An optical encoder's glass disc has to be carried on the rear end of a motor shaft. Datum: shaft axis and the disc's underside, z = 0, positive to the rear.

- Disc: bore 12, outside 32, 1 mm thick, bonded on. It is centred by its printed track before the glue sets, so it needs some freedom sideways.
- Shaft end: 7.98 across, reaching z = 1.4, with a flat 0.5 deep from z = −6.1 to the end.
- The part must slide along the shaft to set a 1.5 mm gap to the reading heads, then lock at a fixed angle.
- Reading heads at z = 2.5, circuit board at z = 3.4.
- Free space below the disc: 34 across, down to z = −6.5.
- 6000 rpm, about 100 °C. 50,000 needed yearly.

Sliding without rocking asks for a close bore and some length. The bore is 8 mm, 0.02 over the shaft, and the hub is 7.3 mm long in all. Free-cutting brass C360 turns cleanly to that fit and slides on steel without seizing.

A flange of 19 mm gives the glass a flat seat and room for glue. The nose is 11.9 mm, 0.1 under the disc's bore, which is the freedom needed to centre the track. It ends at z = 1.3, below the heads.

One M3 set screw bears on the shaft's flat, which fixes the angle as well as the height. Its hole is 3.6 mm under the disc, about midway along the 15 mm barrel below the flange, where the wall gives 3.5 mm of thread. The bore is chamfered at its lower end for entry.

The model, in CadQuery:

```python
"""Disc hub. Origin under the disc. It slides on the stub to set the optical gap; its set screw, along x, bears on the flat."""

import cadquery as cq

STUB_D = 8
HUB_D, HUB_L, HUB_FLANGE_D, HUB_FLANGE_T, HUB_NOSE_H, HUB_SCREW_DOWN = 15, 6, 19, 1.2, 1.3, 3.6
DISC_BORE = 12
HUB_NOSE_D = DISC_BORE - 0.1        # the disc is centred by its track, on a mandrel, before the glue sets

bore, nose_r = STUB_D / 2, HUB_NOSE_D / 2
hub = (
    cq.Workplane("XZ")
    .polyline([
        (bore + 0.3, -HUB_L), (HUB_D / 2, -HUB_L), (HUB_D / 2, -HUB_FLANGE_T), (HUB_FLANGE_D / 2, -HUB_FLANGE_T), (HUB_FLANGE_D / 2, 0),
        (nose_r, 0), (nose_r, HUB_NOSE_H - 0.3), (nose_r - 0.3, HUB_NOSE_H), (bore, HUB_NOSE_H), (bore, 0.3 - HUB_L)])
    .close()
    .revolve(360, (0, 0, 0), (0, 1, 0))
)
screw_hole = cq.Workplane("YZ").center(0, -HUB_SCREW_DOWN).circle(3 / 2).extrude(HUB_D)

result = hub.cut(screw_hole)
```
